When a toy quadcopter flies into a wall, this part must touch first and keep the wall off one rotor's blades. Sizes are from the rotor axis, heights from the shells' seam. It sits outboard of a round pod of radius 12 mm, on a ledge at height 0 that reaches to radius 16.9 and 66 degrees either way. The ledge has two 1.85 mm locating holes, right through its 1.2 mm thickness, at radius 14 and ±38 degrees, and a fixing boss at 15 mm straight outboard. Blade tips turn at radius 60, between 14 and 16 mm high; nearer the pod the blades dip to 10.5 mm. A square hit at 1 m/s brings 67 mJ, shared by two such parts, and none may bend into a blade. Light weight matters. 400,000 a year.

The guard has to soak up energy by bending and then spring back, so it is moulded in polypropylene.

Its rim runs round the outer side of the rotor, from radius 74 to 78.5 mm, which leaves 14 mm outside the tips. It lies at the blades' own height, where a wall would reach them. Three spokes carry it. They dip to 0.6 mm high at radius 55 and rise mostly beyond the tips, so they have about 13 mm to bow upward before they meet a tip.

Solid bars would be heavy. Spokes and rim are T-sections instead: a flange 3 mm wide on the spokes and as thin as 0.8 mm, over a rib 1.4 mm wide at the rim and about 1 mm low on the spokes. Along the spokes the section is 5 to 6 mm deep in all, measured upright; on the steep climb outside the tips that leaves only about 3 mm square to the spoke.

The root is 4.2 mm thick. Two 1.6 mm pegs stop it turning, and one sunk screw at 15 mm holds it down. The shared hit is still to be tested; a slanted hit on one guard alone is the weak case.

CAD program (FreeCAD, mm):

```python
"""Guard."""

import FreeCAD as App
import Part
from FreeCAD import Vector
from math import cos, hypot, radians, sin, sqrt, tan

POD_R = 12
COVER_SCREWS = ((15, 0), (-21, 0))
SCREW = dict(head=3.2, clear=2)
GUARD_R, GUARD_RIM, GUARD_SPOKE, GUARD_HUB_R = 78.5, 4.5, 3, 17
SPOKE_ROOT, SPOKE_SWEEP, GUARD_CORNER = 4, 6, 12  # the side spokes' outer edge: offset, angle, corner radius
GUARD_FLOOR, GUARD_RIB = 2.2, 1.4
GUARD_ROWS = ((17.5, 4.2, 4.2, 3.8), (24, 3.9, 2.2, 5.7), (32, 3, 0.95, 5.8), (44, 1.4, 0.8, 5.3), (55, 0.6, 0.8, 4.9), (62, 2.5, 1, 5.2),
              (68, 8.3, 1.35, 5.4), (72.5, 14.2, 1.2, 4.3), (76, 16, 0.85, 2.9), (79.5, 16.2, 0.8, 2.6))
GUARD_T = GUARD_ROWS[0][1]
GUARD_SCREW_AT = COVER_SCREWS[0][0]
GUARD_PEG_D, GUARD_PEG_AT, GUARD_PEG_ANGLE = 1.6, 14, 38
SHELF_T = 1.2
RIB_DRAFT = 0.55  # in degrees
ORIGIN, UP = Vector(0, 0, 0), Vector(0, 0, 1)


def lean(height, angle):
    return abs(height) * tan(radians(angle))


def raised(radius, inset, corner, root, tip, draft):
    """The fan at height root, leaning in by the draft on its way to height tip."""
    d = lean(tip - root, draft)
    tip_fan = fan(radius - d, inset + d / cos(radians(SPOKE_SWEEP)), corner - d, tip)
    return Part.makeLoft([fan(radius, inset, corner, root), tip_fan], True, True)


def pin(d, x, y, start, end):
    return Part.makeCylinder(d / 2, abs(end - start), Vector(x, y, min(start, end)))


def guard_pegs():
    return [(GUARD_PEG_AT * cos(radians(a)), GUARD_PEG_AT * sin(radians(a))) for a in (GUARD_PEG_ANGLE, -GUARD_PEG_ANGLE)]


def dish_curve(points):
    """A spline through the points, level at both ends, whose parameter is the radius."""
    radii = [p.x for p in points]
    curve = Part.BSplineCurve()
    curve.interpolate(Points=points, Parameters=radii, InitialTangent=Vector(1, 0, 0), FinalTangent=Vector(1, 0, 0))
    # evenly advancing poles keep the radius equal to the parameter
    knots = [radii[0]] * 3 + radii + [radii[-1]] * 3
    for i, pole in enumerate(curve.getPoles()):
        curve.setPole(i + 1, Vector(sum(knots[i + 1:i + 4]) / 3, 0, pole.z))
    return curve.toShape()


def guard_dish(upper, lower):
    """The layer between two heights at each row's radius; it is flat over the hub."""
    high, low = [[Vector(row[0], 0, z) for row, z in zip(GUARD_ROWS, heights)] for heights in (upper, lower)]
    high_axis, low_axis = Vector(0, 0, upper[0]), Vector(0, 0, lower[0])
    section = Part.Wire([
        Part.LineSegment(high_axis, high[0]).toShape(),
        dish_curve(high),
        Part.LineSegment(high[-1], low[-1]).toShape(),
        dish_curve(low),
        Part.LineSegment(low[0], low_axis).toShape(),
        Part.LineSegment(low_axis, high_axis).toShape(),
    ])
    dish = Part.Face(section).revolve(ORIGIN, UP, 360)
    dish.rotate(ORIGIN, UP, 180)
    return dish


def fan(radius, inset, corner, z):
    """The outline at height z: a disc cut off by the two swept edges, with rounded corners."""
    sweep = radians(SPOKE_SWEEP)
    along, inward = Vector(sin(sweep), cos(sweep), 0), Vector(cos(sweep), -sin(sweep), 0)
    root = SPOKE_ROOT + inset
    reach = root * cos(sweep) + corner
    centre = inward * reach + along * sqrt((radius - corner) ** 2 - reach ** 2)
    start = centre - inward * corner
    end = centre * (radius / centre.Length)
    bisector = (start - centre) + (end - centre)
    middle = centre + bisector * (corner / bisector.Length)
    start2, middle2, end2 = [Vector(p.x, -p.y, 0) for p in (start, middle, end)]
    outline = Part.Wire([
        Part.LineSegment(Vector(root, 0, 0), start).toShape(),
        Part.Arc(start, middle, end).toShape(),
        Part.Arc(end, Vector(radius, 0, 0), end2).toShape(),
        Part.Arc(end2, middle2, start2).toShape(),
        Part.LineSegment(start2, Vector(root, 0, 0)).toShape(),
    ])
    outline.translate(Vector(0, 0, z))
    return outline


def upright_edges(shape, wanted):
    """The vertical edges whose x and y are wanted."""
    return [e for e in shape.Edges if e.BoundBox.ZLength > 1 and wanted(e.CenterOfMass.x, e.CenterOfMass.y)]


top, flange, keel = zip(*[(z, z - thick, z - deep) for _, z, thick, deep in GUARD_ROWS])
margin = (GUARD_SPOKE - GUARD_RIB) / 2
half = 2 * max(top)
base = Vector(0, 0, -half)

windows = Part.Face(fan(GUARD_R - GUARD_RIM, GUARD_SPOKE, GUARD_CORNER - GUARD_SPOKE - 0.5, -half)).extrude(Vector(0, 0, 2 * half))
windows = windows.cut(Part.makeCylinder(GUARD_HUB_R, 2 * half, base))
windows = windows.cut(Part.makeBox(2 * GUARD_R, GUARD_SPOKE, 2 * half, Vector(-GUARD_R, -GUARD_SPOKE / 2, -half)))

pod = Part.makeCylinder(POD_R + 0.2, 2 * half, base)
pod.rotate(ORIGIN, UP, 180)
plan = Part.Face(fan(GUARD_R, 0, GUARD_CORNER, -half)).extrude(Vector(0, 0, 2 * half))
plan = plan.cut(pod).cut(windows)
plan = plan.makeFillet(6, upright_edges(plan, lambda x, y: abs(y) < GUARD_SPOKE and x > GUARD_R / 2))
plan = plan.makeFillet(7, upright_edges(plan, lambda x, y: POD_R + 1 < hypot(x, y) < GUARD_HUB_R + 1))
plan = plan.makeFillet(0.9, upright_edges(plan, lambda x, y: abs(y) > 1 and hypot(x, y) < POD_R + 1))

rib_root, rib_tip = max(top), min(keel) - 1
ribs = raised(GUARD_R - margin, margin, GUARD_CORNER - margin, rib_root, rib_tip, RIB_DRAFT)
ribs = ribs.cut(raised(GUARD_R - margin - GUARD_RIB, margin + GUARD_RIB, GUARD_CORNER - margin - GUARD_RIB,
                       rib_root, rib_tip, -RIB_DRAFT))
wide = GUARD_RIB / 2
narrow = wide - lean(rib_tip - rib_root, RIB_DRAFT)
spoke = Part.Face(Part.makePolygon([
    Vector(0, -wide, rib_root), Vector(0, wide, rib_root),
    Vector(0, narrow, rib_tip), Vector(0, -narrow, rib_tip), Vector(0, -wide, rib_root),
])).extrude(Vector(GUARD_R - GUARD_SPOKE / 2, 0, 0))
ribs = ribs.fuse(spoke).removeSplitter()
ribs = ribs.cut(Part.makeCylinder(GUARD_ROWS[0][0] + 0.5, 2 * half, base))
ribs = ribs.common(guard_dish([z - 0.5 for z in top], keel))

guard = plan.common(guard_dish(top, flange))
face = []
for f in guard.Faces:
    u0, u1, v0, v1 = f.ParameterRange
    if f.normalAt((u0 + u1) / 2, (v0 + v1) / 2).z > 0.3:
        face.append(f)
face_edges = [e for f in face for e in f.Edges]
guard = guard.makeFillet(0.3, [e for e in face_edges if sum(e.isSame(g) for g in face_edges) == 1])
guard = guard.fuse(ribs).removeSplitter()
for x, y in guard_pegs():
    guard = guard.fuse(pin(GUARD_PEG_D, x, y, 0, -SHELF_T - 0.4))
guard = guard.removeSplitter()
guard = guard.cut(pin(SCREW["head"] + 0.2, GUARD_SCREW_AT, 0, GUARD_T, GUARD_FLOOR))
guard = guard.cut(pin(SCREW["clear"], GUARD_SCREW_AT, 0, 0, GUARD_T))

result = guard
Part.show(result)
```
